A manipulator's forearm swings about a vertical spindle, which is fixed to the forearm and turns in the arm's head. Heights are from one level datum.

- Upper taper bearing: 65 mm bore, inner ring's back at +82. Lower: 50 mm bore, back at -79.75, set from below by an M50 x 1.5 lock nut with a tab washer.
- A lip seal for a 75 mm shaft runs between +84 and +94.
- A brake disc, 5 mm thick, lies with its top face at +101, on six M5 screws on a 92 mm circle.
- The forearm is a 90 mm square steel tube, centred at +165, with its end shaped to an 80 mm round.
- A 20 mm hose bundle enters from below and turns into the forearm on a 60 mm radius.
- Load: 2.4 kN·m bending and 1.7 kN down.
- 60 a year.

The forearm has to become one piece with the spindle, so I choose S355, which welds readily, and turn it from 110 mm bar.

Below the forearm, bending is worst at the upper journal, where the section is 65 mm with a 25 mm bore: 2.4 kN·m over 26,400 mm³ is 91 MPa. A 1.2 mm fillet there softens the step. The journals are ground to a press fit.

The 25 mm bore passes the hose bundle. Above +120 it opens to 64 mm, and a 50 mm window faces the forearm, so the bundle has room to bend. The wall left there is 8 mm, and the moment gives about 82 MPa at its foot.

A 106 mm collar, 9 mm thick, takes the disc's screws from below. A slot at the lower end holds the washer's tab, so the nut cannot creep as the arm swings.

The part in OpenSCAD (millimetres):

```openscad
// Elbow spindle.

$fn = 180;
eps = 0.01;

TIGHT = 0.03;  // a bearing ring's press fit, in its seat or on its journal
ROOT_R = 1.2;  // the fillet behind a spindle's upper bearing
JOURNAL_32013 = 65 + TIGHT;
JOURNAL_30210 = 50 + TIGHT;
TAB_WIDTH = 6;
TAB_DEPTH = 2.5;
DISC_T = 5;
ELBOW_UPPER = 82;
ELBOW_LOWER = -79.75;
ELBOW_DISC_Z = 96;
ELBOW_DISC_PCD = 92;
ELBOW_SEAL_D = 75;
FORE_Z = 165;
POST_D = 80;
POST_TOP = 217;
POST_BORE = 64;
POST_WINDOW = 50;

COLLAR_Z = ELBOW_DISC_Z + DISC_T;
COLLAR_T = 9;
ELBOW_END = -95;

// (diameter, z), (diameter, z, chamfer) or (diameter, z, -fillet)
ELBOW_SPINDLE = [
    [25, ELBOW_END, 1], [50, ELBOW_END, 1.2],
    [50, ELBOW_LOWER], [47.6, ELBOW_LOWER], [47.6, ELBOW_LOWER + 3],
    [JOURNAL_30210, ELBOW_LOWER + 3], [JOURNAL_30210, -55],
    [63, -55, 3], [63, 56],
    [JOURNAL_32013, 56, 0.5], [JOURNAL_32013, ELBOW_UPPER, -ROOT_R],
    [ELBOW_SEAL_D, ELBOW_UPPER, 1], [ELBOW_SEAL_D, COLLAR_Z],
    [106, COLLAR_Z, 0.5], [106, COLLAR_Z + COLLAR_T, 0.5],
    [POST_D - 0.2, COLLAR_Z + COLLAR_T], [POST_D - 0.2, POST_TOP, 1],
    [POST_BORE, POST_TOP, 1], [POST_BORE, 120],
    [25, 120, 3]
];

function spot(p) = [p[0] / 2, p[1]];
function unit(v) = v / norm(v);

// The points that replace a square corner p, on the way from u to v.
function corner(p, u, v, edge) =
    edge > 0 ? [p + u * edge, p + v * edge] :
    edge < 0 ? [for (k = [0:12]) let (t = 90 * k / 12)
                   p - edge * (u * (1 - sin(t)) + v * (1 - cos(t)))] :
    [p];

module section(profile) {
    n = len(profile);
    polygon([
        for (k = [0:n - 1])
            let (p = spot(profile[k]),
                 u = unit(spot(profile[(k + n - 1) % n]) - p),
                 v = unit(spot(profile[(k + 1) % n]) - p),
                 edge = len(profile[k]) > 2 ? profile[k][2] : 0)
            each corner(p, u, v, edge)
    ]);
}

// For a tab washer, on a spindle's +x side: a slot about the spindle's end, of which one half cuts.
module tab_keyway(d, end, seat) {
    length = 2 * (abs(seat - end) + 4);
    width = TAB_WIDTH + 1;
    depth = TAB_DEPTH + 0.5;
    hull()
        for (s = [1, -1])
            translate([d / 2 - depth, 0, end + s * (length - width) / 2])
                rotate([0, 90, 0])
                    cylinder(d = width, h = depth + 1);
}

module elbow_spindle() {
    difference() {
        rotate_extrude()
            section(ELBOW_SPINDLE);

        // the hoses' way into the sleeve
        translate([0, 0, FORE_Z])
            rotate([0, 90, 0])
                cylinder(d = POST_WINDOW, h = POST_D);

        tab_keyway(50, ELBOW_END, ELBOW_LOWER);

        // M5 threads for the disc
        for (k = [0:5])
            rotate([0, 0, 30 + 60 * k])
                translate([ELBOW_DISC_PCD / 2, 0, COLLAR_Z - eps])
                    cylinder(d = 5, h = COLLAR_T + 2 * eps);
    }
}

elbow_spindle();
```
